This part closes the blind end of a 16 mm air cylinder. Depths are in mm from the housing's end face.

- Housing: 17 bore to 4.8 deep, a 30° cone, then a 16.5 seat to 13 deep.
- Its inner face sits 9.5 deep. A 17x1 circlip, inner side 3.4 deep, holds it against 10 bar and 700 N impacts. The circlip's lugs leave a 10.4 circle free.
- It must be able to move 0.25 further in while the circlip is fitted.
- O-ring 14x1.3 seals in the 16.5 seat, short of an air way that starts 10.2 deep.
- A rubbery buffer ring snaps on from inside: bore 11.8 over its first 1.1, then 12.5. It may compress 2 of its 4 mm height.
- The piston has a 9 mm hub whose tip stops 7.3 deep and can overrun by 2.
- It is fitted and pulled out from outside; nothing may pass the end face.
- 5,000 a year.

Everything here is round, so I turn it from 6061-T6 bar in two chuckings and anodise it.

The body is 16.45 mm, with a 16.9 mm collar that meets the housing's cone 0.25 mm beyond the working position. That gives the circlip room to enter. The O-ring groove is 14.4 mm at its floor, leaving 1.05 mm for a 1.3 mm cord, a squeeze of 19%.

The nose is 11.8 mm with a 12.5 mm barb, over which the buffer snaps. It stands 2 mm high, so the buffer has its 2 mm of travel before metal meets metal.

A 10 mm bore, 6.4 mm deep from the nose, takes the piston's hub with 0.2 mm left at full overrun. The floor behind it is 1.7 mm.

A 6 mm boss passes between the circlip's lugs as a handle and ends 0.6 mm inside the end face.

The part in FreeCAD (millimetres):

```python
"""Rear cap."""

import FreeCAD as App
import Part
from FreeCAD import Vector
from math import radians, tan

LEAD_ANGLE = 30  # lead-ins for seals and press fits
EDGE = 0.3
CLIP_BORE = 17
CLIP_BORE_DEPTH = 4.8
CAP_SEAT = 16.5
CAP_DEPTH = 9.5  # from each end face to the inner face of its cap, which the air holds on the circlip
CAP_PLAY = 0.25  # a cap goes this much further in, to a cone, so that the circlip always enters
REAR_CLIP_DEPTH = 2.4
CLIP_T = 1
COLLAR_D, CAP_D = CLIP_BORE - 0.1, CAP_SEAT - 0.05
ORING_GROOVE_D, ORING_GROOVE_W, ORING_AT = 14.4, 1.8, 2.2
NOSE_D, NOSE_L, BARB_D, BARB_L = 11.8, 2, 12.5, 0.8  # the bumper snaps over the barb
NOSE_BORE = 10
HUB_ROOM = 6.4  # depth of that bore in the rear cap
REAR_FLANGE = CAP_DEPTH - REAR_CLIP_DEPTH - CLIP_T
BOSS_D, BOSS_H, BOSS_FILLET = 6, 2.8, 0.4


def lead(rise):
    """Length of a lead-in cone that rises so much a side."""
    return rise / tan(radians(LEAD_ANGLE))


def half_section(*corners):
    """A half section about Z, from corners (diameter, z)."""
    points = [Vector(d / 2, 0, z) for d, z in corners]
    return Part.Face(Part.makePolygon(points + points[:1]))


def band(inside, outside, z, width):
    """The half section of a ring or groove."""
    return half_section((inside, z), (outside, z), (outside, z + width), (inside, z + width))


def cap_outline(flange):
    """The outside of a cap from its nose to its outer face; z = 0 is the face under the bumper."""
    barb = (BARB_D - NOSE_D) / 2
    collar = CAP_DEPTH + CAP_PLAY - CLIP_BORE_DEPTH - lead((CLIP_BORE - COLLAR_D) / 2)
    return [(NOSE_D, NOSE_L), (BARB_D, NOSE_L - lead(barb)), (BARB_D, NOSE_L - BARB_L), (NOSE_D, NOSE_L - BARB_L), (NOSE_D, 0),
            (CAP_D - 2 * EDGE, 0), (CAP_D, -lead(EDGE)), (CAP_D, lead((COLLAR_D - CAP_D) / 2) - collar), (COLLAR_D, -collar), (COLLAR_D, -flange)]


def oring_groove():
    return band(ORING_GROOVE_D, CAP_SEAT, -ORING_AT - ORING_GROOVE_W / 2, ORING_GROOVE_W)


def revolved(section):
    """A half section turned full circle about Z."""
    return section.revolve(Vector(0, 0, 0), Vector(0, 0, 1), 360)


def boss_edges(shape, z):
    """The circular edges of the boss at height z."""
    return [e for e in shape.Edges if isinstance(e.Curve, Part.Circle)
            and abs(e.Curve.Center.z - z) < 1e-4 and abs(e.Curve.Radius - BOSS_D / 2) < 1e-4]


cap = revolved(half_section((0, NOSE_L), *cap_outline(REAR_FLANGE), (0, -REAR_FLANGE)))
cap = cap.cut(revolved(oring_groove()))
# The boss by which the cap is set and pulled
boss = Part.makeCylinder(BOSS_D / 2, BOSS_H, Vector(0, 0, -REAR_FLANGE - BOSS_H))
cap = cap.fuse(boss).removeSplitter()
cap = cap.makeChamfer(EDGE, boss_edges(cap, -REAR_FLANGE - BOSS_H))
cap = cap.makeFillet(BOSS_FILLET, boss_edges(cap, -REAR_FLANGE))
# Room for the piston's hub
cap = cap.cut(Part.makeCylinder(NOSE_BORE / 2, HUB_ROOM, Vector(0, 0, NOSE_L - HUB_ROOM)))

result = cap
Part.show(result)
```
